- Walking surface of the two steps on a film-processing line. Operators stand here to set the machine.
- Datum: middle of the front edge, x to the right, y to the back.
- It rests on two upright 10 mm steel walls, each 1,800 mm long, flush with the front and back edges. Their outer faces are 574 mm apart and their tops are 320 mm above the floor.
- The walking surface stays below 350 mm; film passes above it.
- Load: 1,500 N anywhere, also at the free left and right ends.
- On one of the steps a sensor post stands at x 610, y 42, with two M8 threads in its foot, 20 mm apart along y. A 5 mm sensor lead passes down at x 645, y 42, in a grommet for a 14 mm hole. Both steps use the same piece.
- Dry factory floor. 40 a year.

The worst load is a person at a free end, where perhaps 250 mm of plate width helps to carry. Over the 554 mm between the walls, 1,500 N gives 208 N m. In 10 mm plate that is 50 MPa and 1.2 mm of sag. In 6 mm plate it would be about 140 MPa and 5.6 mm, which feels loose underfoot, so I take 10 mm.

S235 welds straight to the walls and needs no ribs. The blank is a plain 1,800 × 574 mm rectangle, laser-cut, with three drilled holes: two of 9 mm for the post's M8 screws, put in from below, and one of 14 mm for the grommet. Drilling every tread alike keeps one part number, and on the other step the holes stay unused. It is powder coated after welding. The coat alone would leave a smooth top on which a shoe can slip, so I have the whole top covered with self-adhesive anti-slip sheet, about 1 mm thick, cut out round the post's foot and the grommet. On the other step the sheet runs over the unused holes. The walking surface lies at 331 mm, still below 350 mm. At 81 kg it is a crane lift.

The model, in build123d:

```python
"""Step tread. On one of the two steps its holes take the sensor post and the edge sensor's lead.

Once it is welded and coated, its top is covered with anti-slip sheet, which isn't drawn."""

from build123d import *

RIGHT, LEFT, AFT, FORE, UP, DOWN = (Vector(v) for v in ((1, 0, 0), (-1, 0, 0), (0, 1, 0), (0, -1, 0), (0, 0, 1), (0, 0, -1)))
CLEAR = {3: 3.4, 4: 4.5, 5: 5.5, 6: 6.6, 8: 9, 10: 11, 12: 13.5, 14: 15.5}
DRILL_POINT = 0.3  # 118 degree point, times the drill
INSIDE, OUTSIDE = 600, 900
PLATE_T = 20
HOUSING_L = 1370
STEP_L = 574
STEP_T = 10
STEP_GAP = 8
UNWIND_BACK = -STEP_L - 2 * STEP_GAP
STEP_FRONTS = (UNWIND_BACK + STEP_GAP, HOUSING_L + STEP_GAP)
EDGE_ARM = (-540, 754)  # the edge sensor's y and z in the whole machine; STEP_FRONTS holds the y of each step's front edge there
SENSOR_POST_SCREWS = (-10, 10)
SENSOR_WAY_D = 14
EDGE_WAY_X = INSIDE + 45


def frame(origin, z_dir, x_dir=None):
    return Location(Plane(origin=origin, x_dir=x_dir, z_dir=z_dir))


def middle(pair):
    return (pair[0] + pair[1]) / 2


def span(pair):
    return abs(pair[1] - pair[0])


def between(a, b, mode=Mode.ADD):
    """In a sketch: the rectangle over the ranges a and b."""
    with Locations((middle(a), middle(b))):
        Rectangle(span(a), span(b), mode=mode)


def spun(contour):
    return Solid.revolve(Face(Wire.make_polygon([(r, 0, z) for r, z in contour])), 360, Axis.Z)


def note(p, **feature):
    """Keeps a feature's sizes with the piece, for its drawing and its programs."""
    vars(p).setdefault("features", []).append(feature)


def finished(p):
    part = p.part
    part.features = vars(p).get("features", [])
    return part


def hole(p, points, out, contour, **sizes):
    """Holes of this contour (radius, depth) into the face that looks toward out."""
    with Locations(*[frame(at, out) for at in points]):
        add(spun([(0, 0), *[(r, -z) for r, z in contour], *([(0, -contour[-1][1])] if contour[-1][0] else [])]), mode=Mode.SUBTRACT)
    for at in points:
        note(p, at=Vector(at), out=Vector(out), **sizes)


def drill(p, points, out, d, depth, blind=False):
    hole(p, points, out, [(d / 2, 0), (d / 2, depth)] + [(0, depth + DRILL_POINT * d)] * blind, kind="hole", d=d, depth=depth, blind=blind)


y = EDGE_ARM[0] - STEP_FRONTS[0]
with BuildPart() as p:
    with BuildSketch():
        between((-OUTSIDE, OUTSIDE), (0, STEP_L))
    extrude(amount=STEP_T)
    drill(p, [(INSIDE + PLATE_T / 2, y + b, STEP_T) for b in SENSOR_POST_SCREWS], UP, CLEAR[8], STEP_T)
    drill(p, [(EDGE_WAY_X, y, STEP_T)], UP, SENSOR_WAY_D, STEP_T)

result = finished(p)
```
